This pad is the face that touches the goods when a robot lifts a layer of 42 shrink-wrapped packs by vacuum.

- The layer is 1,200 × 1,000 mm, 7 packs by 6, each about 2 kg. Film and pack tops are uneven by a few millimetres.
- The pad is fixed under a flat plate of 1,120 × 920 mm. The plate has 3 mm air holes at 85 mm pitch, 12 along and 10 across, centred on the plate.
- Each air hole must act on one pack only, so that a missing pack does not rob its neighbours.
- Vacuum up to 0.6 bar. Sideways forces as the robot swings.
- Leave up to 25 mm of height between plate and packs.
- It wears and is replaced by the customer.
- 400 a year for new machines.

The pad has to follow wrinkled film and still seal, so it is closed-cell foam: soft, and air can't creep through it from one opening to the next. At 20 mm thick it has depth to give over uneven tops.

Each air hole opens into a 50 mm hole in the foam, 120 in all. The packs are 171 and 167 mm wide, about twice the 85 mm pitch, and every opening stays at least 10 mm clear of the joints between them. The foam between openings is 35 mm wide.

Inner packs get four openings, those at the edges two, and a corner pack only one. That one has 1,963 mm², so 20 N needs 0.1 bar. As the opening lies off the pack's middle, and the robot swings, it takes more.

The outline matches the plate, with corners rounded by 10. A laser cuts it all in one pass with no die, and the pad is glued on.

The model, in build123d:

```python
"""Suction pad."""

from build123d import *

CHAMBER = (1120, 920)
FOAM_T = 20
SUCTION_GRID = (12, 10)
SUCTION_PITCH = 85
FOAM_HOLE = 50


def grid(xs, ys):
    return [(x, y) for x in xs for y in ys]


def pair(half):
    return -half, half


def spread(at, spots):
    return [at * Pos(*spot) for spot in spots]


def polygon(corners, at=Location()):
    """A sketch through (x, y) or (x, y, radius) corners."""
    with BuildSketch() as sketch:
        Polygon(*[corner[:2] for corner in corners], align=None)
        for x, y, *radius in corners:
            if radius:
                fillet(sketch.vertices().sort_by_distance((x, y, 0))[0], radius[0])
    return at * sketch.sketch


def oblong(x0, x1, y0, y1, radius=0, at=Location()):
    return polygon([(x, y, radius) if radius else (x, y) for x, y in ((x0, y0), (x1, y0), (x1, y1), (x0, y1))], at)


def turn(outline, at=Location(), mode=Mode.ADD):
    """Revolves an outline of (radius, z) corners."""
    revolve(polygon(outline, at * Rot(90, 0, 0)), Axis.Z.located(at), mode=mode)


def drill(patterns):
    for holes in patterns:
        r, (core, deep) = holes.d / 2, holes.drilled
        outline = [(0, 0), (r, 0)]
        if holes.counterbore:
            outline = [(0, 0), (holes.counterbore[0] / 2, 0), (holes.counterbore[0] / 2, -holes.counterbore[1]), (r, -holes.counterbore[1])]
        if holes.countersink:
            outline = [(0, 0), (holes.countersink / 2, 0), (r, r - holes.countersink / 2)]
        outline.append((r, -holes.depth))
        if not holes.through and core < holes.d:
            outline += [(core / 2, -holes.depth), (core / 2, -deep)]
        outline.append((0, -holes.depth if holes.through else -deep - 0.3 * core))
        with BuildPart() as tool:
            turn(outline)
        add([at * tool.part.solid() for at in spread(holes.at, holes.spots)], mode=Mode.SUBTRACT)


def disc(d, x=0, y=0):
    with BuildSketch() as sketch:
        with Locations((x, y)):
            Circle(d / 2)
    return sketch.sketch


def discs(d, spots):
    return [disc(d, *spot) for spot in spots]


def panel(width, height, radius=0):
    return oblong(*pair(width / 2), *pair(height / 2), radius)


SUCTION_SPOTS = grid(*[[(k - (count - 1) / 2) * SUCTION_PITCH for k in range(count)] for count in SUCTION_GRID])
outline = panel(*CHAMBER, 10)
thickness = FOAM_T
cutouts = discs(FOAM_HOLE, SUCTION_SPOTS)
holes = ()

with BuildPart() as part:
    with BuildSketch():
        add(outline)
        if cutouts:
            add(list(cutouts), mode=Mode.SUBTRACT)
    extrude(amount=thickness)
    drill(holes)

result = part.part
```
